I need the front skin of a light, flush, painted rolling door, 1,500 a year. It's the most visible surface of a bedroom chest, and it has to stay flat from 35 to 65 % humidity.

It's glued to a wooden frame 540 mm wide, 1,457 high and 12 thick, with uprights 75 mm wide and five crosspieces. A matching skin closes the back. Room for the finished door is 20 mm front to back.

Measured from the middle of the lower edge, these attach through your face:

- two hangers at x ±220, each with M8 bolts at heights 1,409 and 1,440;
- two lower guides at x ±220, each with 4 mm wood screws at 15 and 46;
- a pull at x −207, with M4 screws at 866 and 994.

Each hanger carries about 30 N.

A solid board 540 mm wide would swell and could cup. Veneered plywood hardly moves, and with an equal skin on the back the two pull evenly on the frame, so the door stays flat.

The skin is 3 mm thick, which makes the door 3 + 12 + 3 = 18 mm. It weighs about 1.3 kg: 2.4 litres at 0.55 kg/l. The loads go through the bolts into the uprights behind, so the skin needn't be thicker for them.

It's sawn to the frame's full 540 × 1,457 mm, so no frame edge shows from the front. The front edges are chamfered 1.5 mm, which protects the veneer and holds paint better than a sharp corner.

Holes are 8.5 mm for the M8 bolts, 4.5 mm for the pull's screws, and 2.8 mm pilots for the guides' wood screws.

The part in CadQuery (millimetres):

```python
"""Front skin of the door, from the middle of its lower front edge."""

from itertools import accumulate
import cadquery as cq

BASE_Z, SILL_Z = 100, 136
RAIL_H = 25
EASE = 1.5  # broken edges
PILOT = 2.8
CLEAR = 4.5
OPENING = {"Deep": 223, "Middle": 157, "Top": 131}
STACK = ["Deep"] * 3 + ["Middle"] * 3 + ["Top"]
*_, ABOVE = accumulate((OPENING[size] + RAIL_H for size in STACK), initial=SILL_Z)
HEADER_Z = ABOVE - RAIL_H
DOOR_W = 540
DOOR_LIFT = 2
SKIN_T = 3
BAR_H = 25
BOLT_CLEAR = 8.5
HANGER_X = 220
STRAP_BOLTS = (-64, -95)
TREAD_D = 40
BRACKET_SCREWS = (15, 46)
DOOR_H = HEADER_Z - BASE_Z
TRACK_Z = HEADER_Z + DOOR_LIFT + BAR_H / 2
AXLE_Z = TRACK_Z + BAR_H / 2 + TREAD_D / 2
PULL_X = -207
PULL_Z = 1030
PULL_PITCH = 128
SIDES = (-1, 1)

skin = (
    cq.Workplane("XY")
    .box(DOOR_W, SKIN_T, DOOR_H, centered=(True, False, False))
    .faces("<Y")
    .edges()
    .chamfer(EASE)
)

skin = (
    skin.copyWorkplane(cq.Workplane("XZ"))
    .pushPoints([(side * HANGER_X, AXLE_Z + z - BASE_Z) for side in SIDES for z in STRAP_BOLTS])
    .hole(BOLT_CLEAR)
    .pushPoints([(side * HANGER_X, z) for side in SIDES for z in BRACKET_SCREWS])
    .hole(PILOT)
    .pushPoints([(PULL_X, PULL_Z - BASE_Z + side * PULL_PITCH / 2) for side in SIDES])
    .hole(CLEAR)
)

result = skin
```
